Middle body of a small servo motor. Sizes in mm; z runs rearward from the motor's mounting face, x and y from the shaft axis, y up.
- Fills z 7 to 109 between two end shields. Each has a 54.96 spigot, 4 long, with a 53 × 1 O-ring in a 53.4 groove (IP54).
- Four M3 screws run from shield to shield at (±26.2, ±17).
- A 2.5 × 10 dowel at each end, at (16.5, 25.5), stands out 4.4.
- Grips a steel stator, 54 ±0.04, z 47 to 97, against 4 N m at 75 K above room temperature.
- The stator's front insulator, 52.5 across, has a 2.8 wide slot at the bottom from radius 25.3, for clocking, and a gate mark reaching x −26.75.
- M5 mounting screws with 8.5 heads at (±24.75, ±24.75).
- The front shield's lowest boss reaches radius 26, up to z 16.
- Sides within 33 of the axis.
- 10,000 a year.

The section is the same along most of the length, so this is an extruded 6063-T6 profile, sawn, bored and painted. Aluminium also carries the stator's heat away.

The profile is 58 mm square. Corner grooves clear the M5 heads, and 3.4 mm holes take the long screws, with 1.1 mm of wall outside them. A 2.6 mm rib along the 53 mm bore enters the insulator's slot, and a shallow flute reaching radius 26.9 clears the gate mark. The rib is bored away up to z 17 for the shield's boss.

From the rear the bore is opened to 53.89 ±0.01, which leaves a step at z 47 where the stator stops. That is 0.11 mm tight. Heating takes (23 − 12) × 10⁻⁶ × 54 × 75 = 0.045 mm, so a nominal pair keeps 0.065 mm. The loosest pair is 0.06 mm tight and keeps 0.015 mm when hot, about 1 MPa, which at a friction of 0.15 holds some 34 N m. With a bore of 53.9 JS7 a pair at both limits would be only 0.045 mm tight, and would lose its grip. The tightest pair is 0.16 mm tight, against 0.155 mm with that bore.

Both ends are bored 55 for the spigots, which squeezes the O-ring cord from 1 to 0.8 mm. The dowel holes are 2.48 mm, a press fit.

The part in build123d (millimetres):

```python
"""Housing."""

import math
from build123d import *

LEAD_IN = 0.4
BREAK = 0.2
FLANGE_T = 7
TIE_X = 26.2
TIE_Y = 17
TIE_HOLE = 3.4
HUB_END = 16
SPIGOT_D = 55
SPIGOT_L = 4
DOWEL_AT = (16.5, 25.5)
DOWEL_D = 2.5
DOWEL_L = 10
DOWEL_OUT = 4.4
BODY, HOUSING_END = 58, 109
GROOVE_AT, GROOVE_R, EDGE_R = 20, 4.5, 1.5  # corner grooves leave room for the mounting bolts
PROFILE_BORE = 53
KEY_RIB_W, KEY_RIB_AT, KEY_RIB_R = 2.6, 25.4, 0.4  # extruded along the bore's floor; it clocks the stator by its front insulator
GATE_RELIEF, GATE_RELIEF_R = 0.4, 12  # a flute extruded along the bore's side clears the front insulator's gate vestige, which stands up to 0.5 proud
STATOR_D = 54
SHRINK_FIT = 0.11  # with the bore held to ±0.01, even the loosest stator stays gripped when the housing is hot
STACK_Z = 47
PRESS_FIT = 0.02
TIE_POINTS = [(i * TIE_X, j * TIE_Y) for i in (1, -1) for j in (1, -1)]


def polar(radius, degrees):
    return radius * math.cos(math.radians(degrees)), radius * math.sin(math.radians(degrees))


def swung(point, degrees):
    c, s = polar(1, degrees)
    return point[0] * c - point[1] * s, point[0] * s + point[1] * c


def lean(height, degrees):
    return height * math.tan(math.radians(degrees))


def outline(points, plane=Plane.XY):
    """A closed outline through points; a third number rounds that corner."""
    area = sum(a[0] * b[1] - a[1] * b[0] for a, b in zip(points, points[1:] + points[:1]))
    with BuildSketch(plane) as sketch:
        Polygon(*[p[:2] for p in (points if area > 0 else points[::-1])], align=None)
        for x, y, radius in (p for p in points if len(p) == 3):
            fillet(sketch.vertices().sort_by_distance((x, y, 0))[0], radius)
    return sketch.sketch


def half_section(points):
    """The outline (radius, z) of a round feature."""
    return outline(points, Plane.XZ)


HOUSING_DOWEL = (DOWEL_D - PRESS_FIT, DOWEL_L - DOWEL_OUT + 0.6)
DOWEL_MOUTH = 3.5


def dowel_hole(d, depth):
    """A blind hole with a spotted mouth, from z = 0 downward."""
    with BuildPart() as hole:
        revolve(half_section([(0, 0), (DOWEL_MOUTH / 2, 0), (d / 2, lean((d - DOWEL_MOUTH) / 2, 31)), (d / 2, -depth), (0, -depth - lean(d / 2, 20))]), Axis.Z)
    return hole.part


def housing_outline():
    corner = [(BODY / 2, GROOVE_AT, EDGE_R), (GROOVE_AT, GROOVE_AT, GROOVE_R), (GROOVE_AT, BODY / 2, EDGE_R)]
    return outline([(*swung(p, a), p[2]) for a in (0, 90, 180, 270) for p in corner])


def profile_bore():
    with BuildSketch() as sketch:
        Circle(PROFILE_BORE / 2)
        with Locations((GATE_RELIEF_R - PROFILE_BORE / 2 - GATE_RELIEF, 0)):
            Circle(GATE_RELIEF_R)
        with Locations((0, -KEY_RIB_AT)):
            RectangleRounded(KEY_RIB_W, KEY_RIB_W, KEY_RIB_R, align=(Align.CENTER, Align.MAX), mode=Mode.SUBTRACT)
    return sketch.sketch


SPIGOT_SEAT_L = SPIGOT_L + 1
HOUSING_FRONT_BORE = [(SPIGOT_D / 2 + LEAD_IN, FLANGE_T), (SPIGOT_D / 2, FLANGE_T + 2 * LEAD_IN), (SPIGOT_D / 2, FLANGE_T + SPIGOT_SEAT_L), (PROFILE_BORE / 2 + BREAK, FLANGE_T + SPIGOT_SEAT_L + 1),
                      (PROFILE_BORE / 2 + BREAK, HUB_END + 1), (0, HUB_END + 1)]  # the key rib is bored away round the front shield's lowest boss
HOUSING_REAR_BORE = [(SPIGOT_D / 2 + LEAD_IN, HOUSING_END), (SPIGOT_D / 2, HOUSING_END - 2 * LEAD_IN), (SPIGOT_D / 2, HOUSING_END - SPIGOT_SEAT_L), ((STATOR_D - SHRINK_FIT) / 2, HOUSING_END - SPIGOT_SEAT_L - 1),
                     ((STATOR_D - SHRINK_FIT) / 2, STACK_Z), (0, STACK_Z)]

with BuildPart() as housing:
    with BuildSketch(Plane.XY.offset(FLANGE_T)):
        add(housing_outline())
        add(profile_bore(), mode=Mode.SUBTRACT)
        with Locations(*TIE_POINTS):
            Circle(TIE_HOLE / 2, mode=Mode.SUBTRACT)
    extrude(amount=HOUSING_END - FLANGE_T)
    revolve(half_section([(0, FLANGE_T), *HOUSING_FRONT_BORE]), Axis.Z, mode=Mode.SUBTRACT)
    revolve(half_section([(0, HOUSING_END), *HOUSING_REAR_BORE]), Axis.Z, mode=Mode.SUBTRACT)
    with Locations(Location((*DOWEL_AT, FLANGE_T), (180, 0, 0)), (*DOWEL_AT, HOUSING_END)):
        add(dowel_hole(*HOUSING_DOWEL), mode=Mode.SUBTRACT)

result = housing.part
```
